Two side plates form the skeleton of a robot's head; 40 are made a year. Positions are given back from the front of the 3 mm face plate and up from its lower edge. The face plate is held by M3 screws at heights 60 and 300. A camera bracket of about 0.6 kg hangs outside on M4 screws at (10, 137) and (10, 233). The crossbar that carries the head has M4 threads at (111.3, 132.1) and (123.9, 147.6). The roof sheet has an inside radius of 319 about (79, 34), with M3 screws at 60° and 91° from level. Rear panels lie on a line that rises at 51° from (25, 0), with M3 screws 33, 120 and 202 mm along it. Most of the side is to be a dark pane, through which the bracket's cables pass.

Face plate, roof, rear panels, crossbar and camera bracket all screw to this plate, most of them into its edges. That sets the thickness: 10 mm leaves 3.5 mm of metal on each side of an M3 thread. The loads are small, so 6061 plate, laser-cut, will do; the edge threads are drilled in a jig.

The outline follows the neighbours: an upright front edge, a short chin, the sloping rear edge and the 319 mm arc. One large window takes the pane. It leaves 17 mm in front, 28 under the roof, and 29 to 50 along most of the rear, where the crossbar is bolted on.

All edge threads lie in the middle of the thickness, and all other holes go right through. The same piece therefore fits left and right.

The part in CadQuery (millimetres):

```python
"""Head side. It stands on x = 0."""

import math
import cadquery as cq

PITCH = {2.5: 0.45, 3: 0.5, 4: 0.7, 5: 0.8, 6: 1, 8: 1.25, 10: 1.5, 16: 2}
CLEARANCE = {2.5: 2.9, 3: 3.4, 4: 4.5, 5: 5.5, 6: 6.6, 8: 9, 10: 11, 16: 17.5}
TILT_AT = (115, 1745)
HEAD_TILT = 20
FACE_AT = (-57, 1611)
FACE_THICK = 3
HEAD_SIDE = 10
CROWN_CENTRE = (79, 34)
CROWN_R = 321
CROWN_SHEET = 2
CROWN_SCREWS = (91, 60)
CHIN, NAPE_ANGLE = 25, 51  # the rear edge rises from the chin at this angle
HEAD_WINDOW, HEAD_WINDOW_R = ((20, 26), (20, 316), (199, 294), (67, 98)), 291
FACE_SCREWS = (60, 300)
POD_Z = 185
POD_SCREWS = (10, 48)
BRIDGE = (40, 12)
BRIDGE_DEPTH = 10
NAPE_LOW = 216
NAPE_SCREW_AT = 8
CHIN_PANEL = (8, 140)


def polar(r, angle):
    return r * math.cos(math.radians(angle)), r * math.sin(math.radians(angle))


def tapped(body, plane, points, m, depth):
    """Blind threads; the tap drill runs three pitches deeper."""
    drill = round(m - PITCH[m], 2)
    for d, deep in ((m, depth), (drill, depth + 3 * PITCH[m])):
        body = body.cut(cq.Workplane(plane).pushPoints(points).circle(d / 2).extrude(-deep))
    return body


def bridge_screws():
    """Places along the rear edge, on both sides of the tilt axis."""
    dy, dz = TILT_AT[0] - FACE_AT[0], TILT_AT[1] - FACE_AT[1]
    c, s = polar(1, HEAD_TILT)
    y, z = dy * c + dz * s, dz * c - dy * s  # the tilt axis in the head's frame
    c, s = polar(1, NAPE_ANGLE)
    pivot = (y - CHIN) * c + z * s
    return [pivot + way * BRIDGE[0] / 4 for way in (1, -1)]


def from_nape(along, behind):
    c, s = polar(1, NAPE_ANGLE)
    return CHIN + along * c + behind * s, along * s - behind * c


def nape_screws():
    return [NAPE_LOW - 3 * CROWN_SHEET - NAPE_SCREW_AT]


def chin_screws():
    return [CHIN_PANEL[0] + 25, CHIN_PANEL[1] - 20]


def on_crown(angle, r=CROWN_R):
    """A plane on the crown whose u is the head's x."""
    y, z = polar(1, angle)
    return cq.Plane((0, CROWN_CENTRE[0] + r * y, CROWN_CENTRE[1] + r * z), (1, 0, 0), (0, y, z))


def head_window(thick):
    corners = [
        HEAD_WINDOW[0],
        (HEAD_WINDOW[1][0], 400),
        (HEAD_WINDOW[2][0] + 72, 400),
        HEAD_WINDOW[2],
        HEAD_WINDOW[3],
        HEAD_WINDOW[0],
    ]
    window = (
        cq.Sketch()
        .polygon(corners)
        .push([CROWN_CENTRE])
        .circle(HEAD_WINDOW_R, mode="i")
        .reset()
        .vertices()
        .fillet(3)
        .reset()
    )
    return cq.Workplane("YZ").placeSketch(window).extrude(thick)


middle = HEAD_SIDE / 2
face_plane = cq.Plane((0, FACE_THICK, 0), (1, 0, 0), (0, -1, 0))
nape_cos, nape_sin = polar(1, NAPE_ANGLE)
nape_plane = cq.Plane((0, CHIN, 0), (-1, 0, 0), (0, nape_sin, -nape_cos))  # y up the head's rear edge, z behind it

side = (
    cq.Workplane("YZ")
    .polyline([(FACE_THICK, 0), (CHIN, 0), from_nape(500, 0), (FACE_THICK, 400)])
    .close()
    .extrude(HEAD_SIDE)
    .intersect(
        cq.Workplane("YZ").moveTo(*CROWN_CENTRE).circle(CROWN_R - CROWN_SHEET).extrude(HEAD_SIDE)
    )
    .cut(head_window(HEAD_SIDE))
    .cut(
        cq.Workplane("YZ")
        .pushPoints([(POD_SCREWS[0], POD_Z + way * POD_SCREWS[1]) for way in (1, -1)])
        .circle(4 / 2)
        .extrude(HEAD_SIDE)
    )
    .cut(
        cq.Workplane("YZ")
        .pushPoints([from_nape(along, -BRIDGE_DEPTH - BRIDGE[1] / 2) for along in bridge_screws()])
        .circle(CLEARANCE[4] / 2)
        .extrude(HEAD_SIDE)
    )
)
side = tapped(side, face_plane, [(middle, z) for z in FACE_SCREWS], 3, 9)
side = tapped(side, nape_plane, [(-middle, along) for along in chin_screws() + nape_screws()], 3, 8)
for angle in CROWN_SCREWS:
    side = tapped(side, on_crown(angle, CROWN_R - CROWN_SHEET), [(middle, 0)], 3, 8)

result = side
```
